A welder sets the grip of a wire feeder's rolls by hand. A coil spring presses on a lever that carries the upper roll, and this part holds the spring down on a threaded stud.

Datum: the lever's top face, on the stud's axis.
- Stud: M6, fixed, passing through the lever and ending 57 mm above it.
- Spring: 14 mm outside, 50 mm free length, 7.3 N/mm. It stands on the lever and should give about 73 N at the normal setting.
- The lever can rise 1.7 mm here when the wire is pressed up.
- A ramp on the lever leaves a circle of 45 mm free about the stud.
- It is adjusted with gloves on, and comes right off when the rolls are changed.
- The feeder's body is live, and the stud with it: both are at welding voltage while the welding power source is on.
- Two per feeder: 800 a year.

73 N at 7.3 N/mm means 10 mm of compression, so the spring must be 40 mm long in use. A well 38 mm deep, with its mouth 2 mm above the lever, gives that and still clears the lever's 1.7 mm of lift. At 16 mm the well guides the 14 mm spring without rubbing.

The remaining 16 mm at the top is threaded M6, and at the normal setting the stud fills all of it.

A gloved hand turns a square better than a smooth cylinder, so the body is 32 mm square and 54 mm high. With 3 mm corner radii its corners sweep a circle of about 43 mm, inside the free 45. Two grooves in each of two opposite sides add grip and leave 5 mm of wall to the well.

It is milled from 32 mm 6061-T6 square bar, which already has the four flats. The 3 mm corner radii must be milled: the bar's own corners are nearly sharp, and would sweep up to 45.3 mm, more than the free 45.

The knob is bare metal on a live stud, and a damp glove doesn't insulate. The welding power source must be switched off before the knob is touched.

The model, in CadQuery:

```python
"""Pressure knob. The well's mouth is on z = 0, which lies 2 mm above the lever's top face at the normal setting; z points up along the stud."""

import cadquery as cq

KNOB = 32
KNOB_R = 3
KNOB_H = 54
KNOB_WELL = 38
WELL_D = 16
TAP_D = 6
SLOT_D = 4
SLOT_DEPTH = 3
SLOT_BOTTOM, SLOT_TOP = 16, KNOB_H + 3  # centres of the slot's round ends

# Finger grooves in the -Y side, open at the top
grooves = (
    cq.Workplane("XZ", origin=(0, SLOT_DEPTH - KNOB / 2, 0))
    .pushPoints([(x, (SLOT_BOTTOM + SLOT_TOP) / 2) for x in (-4, 4)])
    .slot2D(SLOT_TOP - SLOT_BOTTOM + SLOT_D, SLOT_D, 90)
    .extrude(SLOT_DEPTH)
)

result = (
    cq.Workplane("XY")
    .box(KNOB, KNOB, KNOB_H, centered=(True, True, False))
    .edges("|Z")
    .fillet(KNOB_R)
    .faces("<Z")
    .workplane(origin=(0, 0, 0))
    .hole(WELL_D, KNOB_WELL)
    .faces(">Z")
    .workplane(origin=(0, 0, KNOB_H))
    .hole(TAP_D)
    .cut(grooves)
    .cut(grooves.mirror("XZ"))
)
```
